An aileron on a drone's left wing is glued together from two halves. This is the outer one, which the servo drives. x runs outboard from the aircraft's centreline.
- It starts at x 427, where the inner half's plug enters 6 mm, and must clear the wing at x 558.
- Outside shape: the wing's given section behind the hinge, about 50 mm long and 9 mm thick at the hinge.
- The hinge line is swept 4.5° forward and passes x 456 at 423 mm behind the aircraft's nose tip, 3.5 mm above the wing's chord plane. One polyester leaf, 20 × 25 × 0.15 mm, is centred on it at x 528, half of it in this part.
- Travel: 20° up and down without touching the wing, whose upright rear face stands 0.8 mm ahead of the hinge line.
- A control horn 1.5 mm thick is glued in at x 456, from 6 to 16 mm behind the hinge. Its rod pulls with up to 15 N, 12 mm below the hinge.
- Low weight; outdoors; 100 a year.

Travel shapes the front edge. It stands 0.8 mm behind the hinge line with a flat 2.4 mm high, and above and below that it slopes back at 22°. At full throw the slope still leans 2° away from the wing's upright face, and the nose clears that face by 1.1 mm.

The servo's pull enters at one spot: 15 N × 12 mm = 180 N mm. The part is therefore solid from skin to skin round the horn's slot, which is 1.8 mm wide and goes right through, so the horn is glued over the full depth. The leaf's 0.35 mm slot has a solid pad too, with 45° ends that print without sagging.

Everything else is hollow foaming PLA with a 0.85 mm skin. The last 11 mm or so before the trailing edge stay solid, as there is no depth left to hollow. A 1 mm rib closes the outer end at x 557 and is the face it prints on. The inner end is open and takes the other half's plug.

The part in FreeCAD (millimetres):

```python
"""Left aileron outer."""

import math
import FreeCAD as App
import Part
from FreeCAD import Vector

FAR = 1100
SKIN = 0.85
RIB = 1.0
SLIDE_FIT = 0.3
GLUE_FIT = 0.2
WING_FOIL = ((0.024, 0.047, 0.143, 0.076, 0.053), (-0.02, -0.033, -0.029, -0.02, -0.009))
TRAILING_EDGE = 1.0
JOINT_X, ROOT_PLATE = 150, 1
ROOT_X = JOINT_X + ROOT_PLATE
BOOM_X = 309
TIP_X = 579
ROOT_CHORD, TIP_CHORD = (276, 503), (305, 462)
AILERON_X, AILERON_SEAM = (BOOM_X, 558), 427
AILERON_AT, AILERON_SWEEP, AILERON_THROW = (456, 423, 3.5), -4.5, 20
AILERON_LEAVES = (-118, -58, 72)
HINGE_GAP = 0.8
NOSE_FLAT = 1.2
LEAF_W, LEAF_L, LEAF_T = 20, 25, 0.15
LEAF_FREE, LEAF_MOUTH = 4, 0.8  # the unglued length that bends: 0.65% strain at 20 degrees
HORN_T, HORN_TAB = 1.5, (6, 16)
AILERON_HINGE = App.Placement(Vector(*AILERON_AT), App.Rotation(Vector(0, 0, 1), AILERON_SWEEP))
X = Vector(1, 0, 0)
ALL = (-FAR, FAR)


def about(middle, width):
    return middle - width / 2, middle + width / 2


def block(xs, ys, zs):
    """A box between three pairs of limits."""
    box = Part.makeBox(xs[1] - xs[0], ys[1] - ys[0], zs[1] - zs[0], Vector(xs[0], ys[0], zs[0]))
    return box.transformed(AILERON_HINGE.toMatrix())


def prism(points, way):
    """A closed polygon, extruded."""
    face = Part.Face(Part.makePolygon(points + points[:1]))
    return face.extrude(way).transformed(AILERON_HINGE.toMatrix())


def foil(x, front, back):
    upper, lower = ([h * (back - front) for h in side] for side in WING_FOIL)
    return (x, front, back, 0, *upper, TRAILING_EDGE / 2, *lower, -TRAILING_EDGE / 2)


def wing_row(x):
    return foil(x, *(a + (b - a) * (x - ROOT_X) / (TIP_X - ROOT_X) for a, b in zip(ROOT_CHORD, TIP_CHORD)))


def spot(row, t):
    """A point of a section: t is 0 at the leading edge, 1 at the upper and -1 at the lower trailing edge."""
    heights, t = (row[3], *(row[4:10] if t > 0 else row[10:])), abs(t)
    z = sum(math.comb(6, i) * t ** i * (1 - t) ** (6 - i) * h for i, h in enumerate(heights))
    return Vector(row[0], row[1] + (row[2] - row[1]) * t * t, z)


def line(start, end):
    return Part.LineSegment(start, end).toShape()


def bezier(points):
    curve = Part.BezierCurve()
    curve.setPoles(points)
    return curve.toShape()


def spline(points):
    curve = Part.BSplineCurve()
    curve.interpolate(Points=points, Parameters=[float(k) for k in range(len(points))])
    return curve.toShape()


def outline(row):
    ys = [row[1] + (row[2] - row[1]) * i * (i - 1) / 30 for i in range(7)]
    ys[0] = row[1]
    upper, lower = ([Vector(row[0], y, z) for y, z in zip(ys, (row[3], *side))] for side in (row[4:10], row[10:]))
    return Part.Wire([bezier(upper), line(upper[-1], lower[-1]), bezier(lower[::-1])])


def inset(row, wall, nose, tail):
    """The section a wall further in, from `nose` behind the leading edge to `tail` before the trailing edge."""
    chord, count = row[2] - row[1], 14
    first, last = math.sqrt(nose / chord), math.sqrt(1 - tail / chord)

    def inside(t):
        normal = X.cross(spot(row, t + 0.01) - spot(row, t - 0.01))
        normal.normalize()
        return spot(row, t) - normal * wall

    upper, lower = ([inside(s * (first + (last - first) * k / count)) for k in range(count + 1)] for s in (1, -1))
    return Part.Wire([spline(upper), line(upper[-1], lower[-1]), spline(lower[::-1]), line(lower[0], upper[0])])


def panel(*span):
    return Part.makeLoft([outline(wing_row(x)) for x in span], True, True)


def panel_room(*span):
    return Part.makeLoft([inset(wing_row(x), SKIN, 2, 11) for x in span], True, True)


def leave_pad(x, width, reach):
    """Solid round a slot at the hinge, with ends at 45 degrees."""
    points = [(x - width / 2 - reach, 0), (x - width / 2, reach), (x + width / 2, reach), (x + width / 2 + reach, 0)]
    return prism([Vector(u, v, -FAR) for u, v in points], Vector(0, 0, 2 * FAR))


def nose(y):
    """The room behind the hinge, bevelled for the throw."""
    rise = 12 * math.tan(math.radians(AILERON_THROW + 2))
    points = [(y, NOSE_FLAT), (y + rise, NOSE_FLAT + 12), (100, 20), (100, -20), (y + rise, -NOSE_FLAT - 12), (y, -NOSE_FLAT)]
    return prism([Vector(-FAR, u, v) for u, v in points], X * (2 * FAR))


def make_left_aileron_outer():
    span = (AILERON_SEAM, AILERON_X[1] - 1)
    leaves = AILERON_LEAVES[2:]

    room = panel_room(span[0] - RIB, span[1] - RIB).common(nose(HINGE_GAP + 1.1))
    for x in leaves:
        room = room.cut(leave_pad(x, LEAF_W + 3, LEAF_L / 2 + 1.5))
    room = room.cut(leave_pad(0, HORN_T + 3, HORN_TAB[1] + 1.5))

    surface = panel(*span).common(nose(HINGE_GAP))
    surface = surface.cut(max(room.Solids, key=lambda s: s.Volume))
    for x in leaves:
        surface = surface.cut(block(about(x, LEAF_W + 1), about(0, LEAF_L + 1), about(0, LEAF_T + GLUE_FIT)))
        surface = surface.cut(block(about(x, LEAF_W + 1), about(0, LEAF_FREE), about(0, LEAF_MOUTH)))
    surface = surface.cut(block(about(0, HORN_T + SLIDE_FIT), (HORN_TAB[0] - GLUE_FIT / 2, HORN_TAB[1] + GLUE_FIT / 2), ALL))
    return surface.removeSplitter()


result = make_left_aileron_outer()
Part.show(result)
```
